- Body of a 3 kW motor: it holds the stator and both end shields on one axis and sheds about 470 W to fan air blown forward along its outside.
- Datum: shaft axis and flange face. Lengths run back from that face.
- Stator core: 175.08 mm diameter, from 92 to 202, warming by 80 K.
- Shields: 176.97 mm spigots, 5 long, in end faces at 40 and 238. Each takes three M8 screws at 96 mm radius, one at the top.
- Base: soles 112 below the axis, 12 mm holes at 190 x 140, first pair at 70.
- Terminal box: 90 mm square seat, 116 above the axis, centred at 87, four M5 screws at 70 x 70. Winding leads rise inside it.
- Also an M8 eye bolt at 164, an M5 earth screw and a rating plate on 2 mm pins 73 apart.
- Loads: 37 N m about the axis; 900 N across the shaft, in any direction, 30 ahead of the datum.
- Wet, dusty sheds, IP55. 20,000 a year.

The core must stay gripped when hot, so the frame is cast iron, which grows almost as the core does. Aluminium would outgrow it by 80 x 11e-6 x 175 = 0.15 mm, against 0.08 mm of interference. Sand casting forms barrel, fins, feet, lugs and pads in one piece.

The core is pressed in from the rear up to a 1 mm shoulder. The 22 mm of seat next to the shoulder is relieved, so 88 mm grips. The 6 mm wall presses at about 3 MPa (110,000 x 0.04 x 6 / 90.5²), which at a friction of 0.1 holds over 1,000 N m.

Fins run lengthwise, with the air. Their tips are 3.8 mm thick so that iron fills them, with at least 1.2 degrees of draft a side.

The hollow box pad opens into the barrel only ahead of the core, which leaves the seat a whole ring.

An upward belt pull puts 900 x 240 / 140 = 1.5 kN on the front pair of foot bolts. The feet are 14 mm thick, and a gusset ties each to the barrel.

The model, in CadQuery:

```python
"""Frame."""

from math import cos, hypot, radians, sin, sqrt, tan
import cadquery as cq

AXIS_HEIGHT, FOOT_A, FOOT_B, FOOT_C, FOOT_HOLE = 112, 190, 140, 70, 12
FOOT_IN, FOOT_OUT, FOOT_T, FOOT_L = 67, 113, 14, 176
FOOT_MID = FOOT_C + FOOT_B / 2
ARCH_X, ARCH_W, ARCH_H = 91, 28, 3
FRAME_FRONT, FRAME_REAR = 40, 238
BARREL_R = 93.5
REGISTER_R = 88.5
REGISTER_L = 5
FIN_TIP, FIN_DRAFT = 3.8, 1.2  # the thinnest wall that iron fills
SIDE_PITCH, SIDE_REACH = 14, (106, 107, 108, 107, 106, 103, 99)  # from the second fin below the axis upward
TOP_PITCH, TOP_REACH = 15.5, (105, 104, 102, 98)  # from the middle outward
SCREW_R, LUG_R, LUG_L = 96, 9, 21
LUG_ANGLES = (90, 210, 330)
LUG_PLACES = [(SCREW_R * cos(radians(a)), SCREW_R * sin(radians(a))) for a in LUG_ANGLES]
LUG_THREAD = 15.5
PAD_Z, PAD_TOP, PAD_W = 87, 116, 90
PLATE_L = 79
PLATE_W = 25
PLATE_PINS = 73
PLATE_LEAN = 6
PLATE_AT = (60, 86.5, 113)
PIN_D, PIN_DEPTH = 2, 5
EYE_Z, EYE_SEAT, EYE_BOSS_R, EYE_THREAD = 164, 111, 11, 15  # for a DIN 580 M8 eye bolt behind the box
EARTH_SPOT_D, EARTH_SPOT = 14, 1.5  # bare seat of the outer earth screw
STATOR_R = 87.5
CORE_L = 110
CORE_FRONT = 92
STATOR_STOP, RUN_OUT, RUN_OUT_L = 1, 0.15, 22  # the core is pressed home on a shoulder, behind which its seat runs out
CORE_REAR = CORE_FRONT + CORE_L
BOX_PITCH = 70
BOX_THREAD = 12
EYE_PLANE = cq.Plane((0, EYE_SEAT, EYE_Z), (1, 0, 0), (0, 1, 0))
PAD_PLANE = cq.Plane((0, PAD_TOP, PAD_Z), (0, 0, 1), (0, 1, 0))
SOLE_PLANE = cq.Plane((0, -AXIS_HEIGHT, FOOT_MID), (0, 0, 1), (0, 1, 0))
PLATE_PLANE, TWIN_PLANE = (
    cq.Plane((side * PLATE_AT[0], *PLATE_AT[1:]), (0, 0, 1), (side, tan(radians(PLATE_LEAN)), 0)) for side in (-1, 1))
EARTH_PLANE = cq.Plane((PLATE_AT[0] - EARTH_SPOT, *PLATE_AT[1:]), (0, 0, 1), (1, 0, 0))


def revolved(*corners):
    """A body of revolution about z through corners (r, z)."""
    return cq.Workplane("XZ").polyline(corners).close().revolve(360, (0, 0, 0), (0, 1, 0))


def fin(offset, reach):
    """A fin that points along +x from inside the barrel's wall."""
    root = sqrt((BARREL_R - 4) ** 2 - offset**2)
    tip, half = FIN_TIP / 2, FIN_TIP / 2 + (reach - root) * tan(radians(FIN_DRAFT))
    return (
        cq.Workplane("XY", origin=(0, 0, FRAME_FRONT))
        .polyline([(root, offset - half), (reach, offset - tip), (reach, offset + tip), (root, offset + half)])
        .close()
        .extrude(FRAME_REAR - FRAME_FRONT)
        .edges("|Z").edges(">X").fillet(1.5)
    )


def finned_barrel():
    fins = [fin(i * SIDE_PITCH, reach) for i, reach in enumerate(SIDE_REACH, -2)]
    for i, reach in enumerate(TOP_REACH):
        fins.append(fin(-(i + 0.5) * TOP_PITCH, reach).rotate((0, 0, 0), (0, 0, 1), 90))
    for i, reach in enumerate(TOP_REACH[:-1]):  # between the feet
        fins.append(fin((i + 0.5) * TOP_PITCH, reach).rotate((0, 0, 0), (0, 0, 1), -90))

    barrel = cq.Workplane("XY", origin=(0, 0, FRAME_FRONT)).circle(BARREL_R).extrude(FRAME_REAR - FRAME_FRONT)
    for one in fins:
        barrel = barrel.union(one).union(one.mirror("YZ"))
    barrel = (
        barrel.edges("|Z")
        .filter(lambda e: abs(hypot(e.Center().x, e.Center().y) - BARREL_R) < 0.01)
        .fillet(2)
    )
    # the fins slope down to the barrel at both ends
    return barrel.intersect(
        revolved((0, FRAME_FRONT), (BARREL_R - 1, FRAME_FRONT), (108, FRAME_FRONT + 14), (116, FRAME_FRONT + 16),
                 (116, FRAME_REAR - 13), (108, FRAME_REAR - 11), (100, FRAME_REAR - 3), (BARREL_R - 1, FRAME_REAR), (0, FRAME_REAR)))


def plate_outline(length):
    """The round-cornered outline of a plate pad."""
    return cq.Workplane("XY").rect(length - 6, PLATE_W).offset2D(3).val()


def frame_side():
    """What stands on each side of the barrel: foot, gusset, short fin and plate pad."""
    sole, top, end, low_fin = -AXIS_HEIGHT, FOOT_T - AXIS_HEIGHT, FOOT_L / 2, -3 * SIDE_PITCH
    ends = (  # draft on the ends
        cq.Workplane(SOLE_PLANE)
        .polyline([(-end - 2.5, 0), (end + 2.5, 0), (end, FOOT_OUT + 1), (-end, FOOT_OUT + 1)])
        .close()
        .extrude(AXIS_HEIGHT)
    )
    arch = (  # lands under the bolts
        cq.Workplane(SOLE_PLANE)
        .moveTo(0, ARCH_X).rect(FOOT_B - 20, ARCH_W)
        .pushPoints([(-FOOT_B / 2 - 20, ARCH_X), (FOOT_B / 2 + 20, ARCH_X)]).rect(20, ARCH_W)
        .extrude(ARCH_H, taper=30)
    )
    foot = (
        cq.Workplane("XY", origin=(0, 0, FOOT_MID - FOOT_L))
        .polyline([(FOOT_IN + 3, sole), (FOOT_OUT, sole), (FOOT_OUT, top), (77, top + 0.7), (63, -64), (51, -73), (FOOT_IN, sole + 3)])
        .close()
        .extrude(2 * FOOT_L)
        .edges(cq.selectors.NearestToPointSelector((77, top + 0.7, FOOT_MID))).fillet(3)
        .intersect(ends)
        .faces(">X").edges("not <Y").fillet(2)
        .cut(arch)
    )

    gusset = (
        cq.Workplane("XY", origin=(0, 0, FOOT_MID - 10))
        .polyline([(72, top - 2), (108, top - 2), (77, -48), (60, -66)])
        .close()
        .extrude(20)
        .intersect(cq.Workplane(cq.Plane((55, -75, FOOT_MID), (0, 1, 0), (1, 0, 0))).rect(80, 18).extrude(55, taper=1.5))
        .faces(">X").edges("not |Z").fillet(1.5)
    )

    short_fin = cq.Solid.makeLoft(
        [cq.Workplane("YZ", origin=(x, low_fin, (front + rear) / 2)).rect(thick, rear - front).val()
         for x, thick, front, rear in ((79, FIN_TIP + 2, 54, 185), (105, FIN_TIP, 72, 179))],
        True)

    # pad for the rating plate; its twin takes the outer earth screw
    pad_face = cq.Location(TWIN_PLANE) * cq.Location((0, -3 * TWIN_PLANE.yDir.y, 0))
    pad_back = cq.Location(cq.Plane((3.5 * TOP_PITCH, PLATE_AT[1] - 2.8, PLATE_AT[2]), (0, 0, 1), (1, 0, 0)))
    pad = cq.Solid.makeLoft(
        [plate_outline(PLATE_L + 6).moved(pad_face), plate_outline(PLATE_L + 10).moved(pad_back)], True)

    return foot.union(gusset).union(short_fin).union(pad)


def frame_casting():
    """The frame's outside as cast, still solid."""
    side = frame_side()
    casting = finned_barrel().union(side).union(side.mirror("YZ"))
    for z, way in ((FRAME_FRONT, 1), (FRAME_REAR, -1)):
        lugs = cq.Workplane("XY", origin=(0, 0, z))
        for (x, y), (dx, dy, angle) in zip(LUG_PLACES, ((0, -10, 90), (10, 0, 0), (-10, 0, 0))):
            lugs = lugs.moveTo(x + dx, y + dy).slot2D(20 + 2 * LUG_R, 2 * LUG_R, angle)
        casting = casting.union(lugs.extrude(way * LUG_L))
    box_pad = cq.Workplane(PAD_PLANE).rect(PAD_W, PAD_W).extrude(-40).edges("|Y").fillet(4)
    eye_boss = cq.Workplane(EYE_PLANE).circle(EYE_BOSS_R).extrude(STATOR_R - EYE_SEAT)
    return casting.union(box_pad).union(eye_boss)


def lead_well():
    """The hollow of the box pad, whose front half opens into the barrel."""
    half = BOX_PITCH / 2 + 2
    near = BOX_PITCH / 2 - sqrt(8**2 - 2**2)  # where the round a screw meets the wall
    mid = BOX_PITCH / 2 - 8 * sqrt(0.5)
    notch = FRAME_FRONT - PAD_Z + LUG_L + 4  # clears the upper lug
    well = (
        cq.Workplane(cq.Plane((0, PAD_TOP + 10, PAD_Z), (0, 0, 1), (0, 1, 0)))
        .moveTo(half, -near)
        .lineTo(half, near)
        .threePointArc((mid, mid), (near, half))
        .lineTo(-near, half)
        .threePointArc((-mid, mid), (-half, near))
        .lineTo(-half, LUG_R)
        .lineTo(notch, LUG_R)
        .lineTo(notch, -LUG_R)
        .lineTo(-half, -LUG_R)
        .lineTo(-half, -near)
        .threePointArc((-mid, -mid), (-near, -half))
        .lineTo(near, -half)
        .threePointArc((mid, -mid), (half, -near))
        .close()
        .extrude(-60)
        .edges("|Y").fillet(3)
    )
    return well.cut(revolved((0, PAD_Z), (BARREL_R, PAD_Z), (BARREL_R, FRAME_REAR), (0, FRAME_REAR)))


def register(face, way):
    """Corners of the seat for a shield's spigot, from the frame's end face inward."""
    return [(REGISTER_R + 0.5, face), (REGISTER_R, face + way * 0.5), (REGISTER_R, face + way * (REGISTER_L + 1))]


FRAME_BORE = [*register(FRAME_FRONT, 1), (STATOR_R - STATOR_STOP, FRAME_FRONT + REGISTER_L + 3), (STATOR_R - STATOR_STOP, CORE_FRONT),
              (STATOR_R + RUN_OUT, CORE_FRONT), (STATOR_R + RUN_OUT, CORE_FRONT + RUN_OUT_L), (STATOR_R, CORE_FRONT + RUN_OUT_L),
              (STATOR_R, CORE_REAR + 2), (STATOR_R + 0.3, CORE_REAR + 5), (STATOR_R + 0.3, FRAME_REAR - REGISTER_L - 2),
              *register(FRAME_REAR, -1)[::-1]]

frame = (
    frame_casting()
    .cut(revolved((0, FRAME_FRONT), *FRAME_BORE, (0, FRAME_REAR)))
    .cut(lead_well())
)
for z, way in ((FRAME_FRONT, 1), (FRAME_REAR, -1)):
    frame = frame.cut(cq.Workplane("XY", origin=(0, 0, z)).pushPoints(LUG_PLACES).circle(4).extrude(way * LUG_THREAD))
frame = (
    frame
    .cut(cq.Workplane(PAD_PLANE).rarray(BOX_PITCH, BOX_PITCH, 2, 2).circle(2.5).extrude(-BOX_THREAD))
    .cut(cq.Workplane(SOLE_PLANE).rarray(FOOT_B, FOOT_A, 2, 2).circle(FOOT_HOLE / 2).extrude(FOOT_T + 2))
    .cut(cq.Workplane(PLATE_PLANE).rarray(PLATE_PINS, 1, 2, 1).circle(PIN_D / 2).extrude(-PIN_DEPTH))
    .cut(cq.Workplane(EARTH_PLANE).circle(EARTH_SPOT_D / 2).extrude(2 * EARTH_SPOT))
    .cut(cq.Workplane(EARTH_PLANE).circle(2.5).extrude(-9))
    .cut(cq.Workplane(EYE_PLANE).circle(4).extrude(-EYE_THREAD))
)

result = frame
```
